The front and rear members of a kiosk's base frame lie across two skids, each 100 mm wide and centred 930 mm either side of the middle, and carry the floor plate 80 mm above them; at each end they meet a side member of 80 × 40 mm channel, and the frame measures 2028 mm over its outer faces. Seen from outside, and measured from mid-length and the outer face, the front member also receives a door's 10 mm shoot bolt from above, 42 mm to the right and 11.85 mm in, which the door seals press outward, and the 10 mm leg of a door stay, 892 mm to the left and 12.7 mm in. A post on the rear member's middle brings down at most a quarter of the roof's 7.5 kN snow load, 1.9 kN; the frame stands outdoors, and one design should serve both places, 400 a year.

The 80 mm between skid and floor sets the height, so I use rolled S235 channel, 80 × 40 mm with 4.5 mm walls, sawn and drilled. Its web faces outward and gives the posts a flat face to be welded to.

Both ends are mitred at 45°, from 2028 mm at the web to 1948 mm at the flange edges, so that the corners close against the side members.

Two 12 mm holes go through the top flange only. Both lie 12.7 mm in from the web's outer face. For the shoot bolt that leaves only 0.15 mm on the outer side, where the seals push it, so the door hardly moves; the rest of the play lies inward. The stay's leg has 1 mm all round and drops in easily.

The bolt hole is near mid-span, so I check there: 950 N × 838 mm / 13,040 mm³ = 61 MPa, far below 235 MPa. At the rear the holes stay unused under the floor plate.

The part in CadQuery (millimetres):

```python
"""Sill."""

import math
import cadquery as cq

SKIN = 2.28
THICK = 6.35
PLAY = 0.5
WIDTH = 2100
BEAM_H, BEAM_W, BEAM_WALL = 80, 40, 4.5
INSET = 36  # the base stands back from the walls, so that the doors shut against it
BASE_W = WIDTH - 2 * INSET
POST = 85
FRONT_OPENING = WIDTH - 2 * POST
GAP = 4
DOOR_TUBE_T = 25
LEAF_W = (FRONT_OPENING - 3 * GAP) / 2
GATE_HINGE_D = 16
SHOOT_D = 10
SHOOT_EDGE = 40
SHOOT_DEPTH = 41.5
SHOOT_X = GAP / 2 + SHOOT_EDGE
KEEP_D = SHOOT_D + 2
LATCH_PLAY = 0.15
KEEP_DEPTH = SHOOT_DEPTH + (KEEP_D - SHOOT_D) / 2 - LATCH_PLAY  # the seals hold a shoot bolt against the outer side of its keep
KEEP_IN = KEEP_DEPTH + THICK - INSET
STAY_D = 10
STAY_LONG = 190
STAY_EDGE = 120
STAY_OPEN, STAY_KEEP_D = 95, STAY_D + 2


def channel(high, wide, wall, long):
    """Rolled channel along x: its back lies on y = 0, centred in z, and its flanges point to +y."""
    inside = (
        cq.Workplane("XY", origin=(0, wall, 0))
        .box(long, wide - wall, high - 2 * wall, centered=(True, False, True))
    )
    return cq.Workplane("XY").box(long, wide, high, centered=(True, False, True)).cut(inside)


def mitres(long, wide):
    """Cuts both ends of a member along x at 45 degrees: it is long at y = 0, and shorter toward +y."""
    ends = [(-long / 2, 0), (long / 2, 0), (long / 2 - wide, wide), (wide - long / 2, wide)]
    return cq.Workplane("XY").polyline(ends).close().extrude(BEAM_H, both=True)


def base_member(long):
    return channel(BEAM_H, BEAM_W, BEAM_WALL, long).intersect(mitres(long, BEAM_W))


def stay_keep(middle, width, hand):
    """The place along its wall where the free leg of a door's stay drops into the base, and holds the door open."""
    axis_x, axis_y = hinge_line(width, hand)
    dx = hand * (width / 2 - STAY_EDGE) - axis_x
    dy = SKIN + DOOR_TUBE_T / 2 - axis_y
    turn = math.radians(hand * STAY_OPEN)
    pivot_x = axis_x + dx * math.cos(turn) - dy * math.sin(turn)
    pivot_y = axis_y + dx * math.sin(turn) + dy * math.cos(turn)
    reach = (STAY_LONG ** 2 - (INSET + KEEP_IN - pivot_y) ** 2) ** 0.5
    return round(middle + pivot_x - hand * reach)


def hinge_line(width, hand):
    return hand * (width + GAP) / 2, -GATE_HINGE_D / 2 - PLAY


def holes(points, d, deep):
    return (
        cq.Workplane("XY", origin=(0, 0, BEAM_H / 2))
        .pushPoints(points)
        .circle(d / 2)
        .extrude(-deep)
    )


left_leaf_keep = stay_keep(-(LEAF_W + GAP) / 2, LEAF_W, -1)

result = (
    base_member(BASE_W)
    .cut(holes([(SHOOT_X, KEEP_IN)], KEEP_D, BEAM_WALL))
    .cut(holes([(left_leaf_keep, KEEP_IN)], STAY_KEEP_D, BEAM_WALL))
)
```
